The belt drive on each side of a cutting table's gantry sits under a sheet-metal housing that is wider than the upright plate behind it, and this piece closes the gap at one edge so that no hand reaches the belt. From the upright's lower edge and centreline, the housing is 265 mm to its outside up to a height of 210 mm and then tapers straight to 93 mm at 440 mm, in 1.5 mm sheet; the upright is 215 mm to its edge up to 210 mm and tapers to 90 mm at 440 mm, and its face lies 1.5 mm behind the housing's rim. A cable slot with its edge trim takes up the housing's floor out to 182 mm, and a machine has four such gaps, two of them mirrored, or 480 a year.

The gap is flat, so a flat strip closes it: 1.5 mm DC01, the same gauge as the housing, laser-cut and welded inside the rim. It is powder coated with the housing.

The outer edge follows the housing's inside, 263.5 mm from the centreline and then along the taper. The inner edge has to lap the upright without covering the cable slot. At 186 mm it clears the slot's trim by 4 mm and laps the upright by 29 mm. Above that it slants in to 100 mm and still laps the upright's taper by 6 to 7 mm. With 1.5 mm between the faces, a finger cannot get past.

The strip ends 410 mm up, where housing and upright have drawn to within about 7 mm of each other.

Having no bends or countersinks, the piece can be turned over, so one blank serves all four places.

The model, in CadQuery:

```python
"""Housing back. Shuts the gap between housing and upright, so that no hand reaches the belt.

x runs from the upright's centreline, y up from the drive pinion's axis, which lies 86.5 above the upright's lower edge.
"""

import math
import cadquery as cq

SKIN = 1.5
MODULE = 1.5
PINION_TEETH = 20
RACK = 20
PINION_R = MODULE * PINION_TEETH / 2
RACK_BACK = RACK - MODULE
LEDGE_Z = 600
PINION_Z = LEDGE_Z - RACK_BACK - PINION_R
HEEL, KNEE, SHOULDER = (z - PINION_Z for z in (480, 690, 920))
HOUSING_HALF = 265
CAP_HALF = 93
BACK_EDGE = [(186, HEEL), (186, KNEE + 40), (100, KNEE + 200)]

lean, side, top = math.atan2(HOUSING_HALF - CAP_HALF, SHOULDER - KNEE), HOUSING_HALF - SKIN, BACK_EDGE[-1][1]
knee = KNEE - SKIN * math.tan(lean / 2)
back = (
    cq.Workplane("XY")
    .polyline([*BACK_EDGE, (side - (top - knee) * math.tan(lean), top), (side, knee), (side, HEEL)])
    .close()
    .extrude(SKIN)
)

result = back
```
